- Carries drive torque from a steel shaft into a moulded polypropylene wheel on a robotic mower: 4 N m at the peak, in both directions.
- Datum: a shoulder on the shaft, z outward.
- Shaft: 12 mm diameter with two flats, 9.5 mm across, from z 0 to 16; then an M8 thread.
- Wheel: its boss is 28 mm across and lies from z 4 to 16.5. Its opening will be moulded to suit this part.
- A 24 mm washer and a nut clamp at z 16.5.
- The wheel must come off for service.
- Wet grass, soil and fertiliser.
- Two per mower, so 60,000 a year.

The shaft's flats are small. Four newton metres on them give 4,000 / (2 × 2.45) = 816 N on each loaded half, or about 14 MPa on average and twice that at the edge. Polypropylene would creep under that, so the hub spreads the torque.

Its outside is a hexagon, 20 mm across flats and 12.5 mm long. There the mean pressure on the plastic falls to about 3.0 MPa: 192 N on each half-face, of which the rounded corners leave 5.2 × 12.5 mm flat. The corners have a 1 mm radius so that they do not split the boss, which keeps some 2.5 mm of wall outside them.

A flange, 30 mm across and 4 mm thick, backs the wheel while the nut clamps from the other side.

The bore is 12.1 mm with flats 9.6 mm apart, a sliding fit for service. All of these shapes run straight along one axis, so the hub can be pressed from stainless powder and sintered, with no broaching or milling.

The model, in build123d:

```python
"""Wheel hub. z runs outward along the axle from the mower's centreline; the shaft's shoulder, z 0 in the brief, lies at z 150 here."""

import math
from build123d import *

SHAFT_D = 12
FLATS = 9.5
HUB_AT = (150, 166.5)
HUB_FLANGE = (30, 4)
HUB_HEX = 20


def tan(degrees):
    return math.tan(math.radians(degrees))


def polar(r, degrees, about=(0, 0)):
    return (about[0] + r * math.cos(math.radians(degrees)), about[1] + r * math.sin(math.radians(degrees)))


def ring_of(r, count, first=0, about=(0, 0)):
    return [polar(r, first + 360 * k / count, about) for k in range(count)]


def rect(x0, x1, y0, y1, r=0):
    return [(x0, y0, r), (x1, y0, r), (x1, y1, r), (x0, y1, r)]


def outline(corners, z=0, grow=0, least=0.3):
    """A closed wire through corners (x, y, radius) at height z, moved outward by grow; no radius shrinks below least."""
    spots = [Vector(c[0], c[1], z) for c in corners]
    sense = math.copysign(1, sum(a.cross(b).Z for a, b in zip(spots, spots[1:] + spots[:1])))
    turns = []
    for k, here in enumerate(spots):
        come, go = (here - spots[k - 1]).normalized(), (spots[(k + 1) % len(spots)] - here).normalized()
        angle = math.atan2(come.cross(go).Z, come.dot(go))
        here += Vector((come + go).Y, -(come + go).X) * (sense * grow / (1 + come.dot(go)))
        r = corners[k][2] if len(corners[k]) > 2 else 0
        r = r and max(r + grow * sense * math.copysign(1, angle), least)
        cut = r * abs(math.tan(angle / 2))
        turns.append((here - come * cut, r and here + (go - come).normalized() * (r / math.cos(angle / 2) - r), here + go * cut))
    edges = []
    for (a, middle, b), (onward, _, _) in zip(turns, turns[1:] + turns[:1]):
        edges += [Edge.make_three_point_arc(a, middle, b)] if (a - b).length > 1e-6 else []
        edges.append(Edge.make_line(b, onward))
    return Wire(edges)


def side_face(a, b):
    """The face between two edges: a plane or a cone where they allow it."""
    if a.geom_type == GeomType.LINE and (a % 0).cross(b % 0).length < 1e-9:
        return Face(Wire.make_polygon([a @ 0, a @ 1, b @ 1, b @ 0]))
    if a.geom_type == GeomType.CIRCLE and (a.arc_center - b.arc_center).cross(a.normal()).length < 1e-7:
        return Face.revolve(Edge.make_line(a @ 0, b @ 0), math.degrees(a.length / a.radius), Axis(a.arc_center, a.normal()))
    return Face.make_surface_from_curves(a, b)


def stepped(corners, levels, plane=Plane.XY, least=0.3):
    """A solid through one outline at several (z, grow)."""
    wires = [outline(corners, z, grow, least) for z, grow in levels]
    sides = [side_face(a, b) for low, high in zip(wires, wires[1:]) for a, b in zip(low.edges(), high.edges())]
    return plane * Solid(Shell([Face(wires[0]), *sides, Face(wires[-1])])).fix()


def block(corners, z0, z1, draft=1, grow=0, plane=Plane.XY):
    """The outline at z0, drawn to z1 and narrowing by the draft."""
    if not draft:
        return plane * Solid.extrude(Face(outline(corners, z0, grow)), (0, 0, z1 - z0))
    return stepped(corners, [(z0, grow), (z1, grow - abs(z1 - z0) * tan(draft))], plane)


def turned(profile, at=(0, 0), plane=Plane.XY):
    """A profile of (radius, z, corner radius) revolved about z through at."""
    return plane * (Pos(*at) * Solid.revolve(Face(Plane.XZ * outline(profile)), 360, Axis.Z))


def post(at, d, z0, z1, draft=1, plane=Plane.XY):
    """A pin or boss of diameter d at z0 that narrows toward z1."""
    return turned([(0, z0), (d / 2, z0), (d / 2 - abs(z1 - z0) * tan(draft), z1), (0, z1)], at, plane)


def hub_bore(z0, z1):
    return post((0, 0), SHAFT_D + 0.1, z0, z1, 0) & block(rect(-FLATS / 2 - 0.05, FLATS / 2 + 0.05, -8, 8), z0, z1, 0)


def hub_hexagon(z0, z1, grow=0):
    return block([(*at, 1) for at in ring_of(HUB_HEX / math.sqrt(3), 6)], z0, z1, 0, grow)


(start, end), (flange, thick) = HUB_AT, HUB_FLANGE
with BuildPart() as hub:
    add([post((0, 0), flange, start, start + thick, 0), hub_hexagon(start + thick, end)])
    add(hub_bore(start - 1, end + 1), mode=Mode.SUBTRACT)

result = hub.part
```
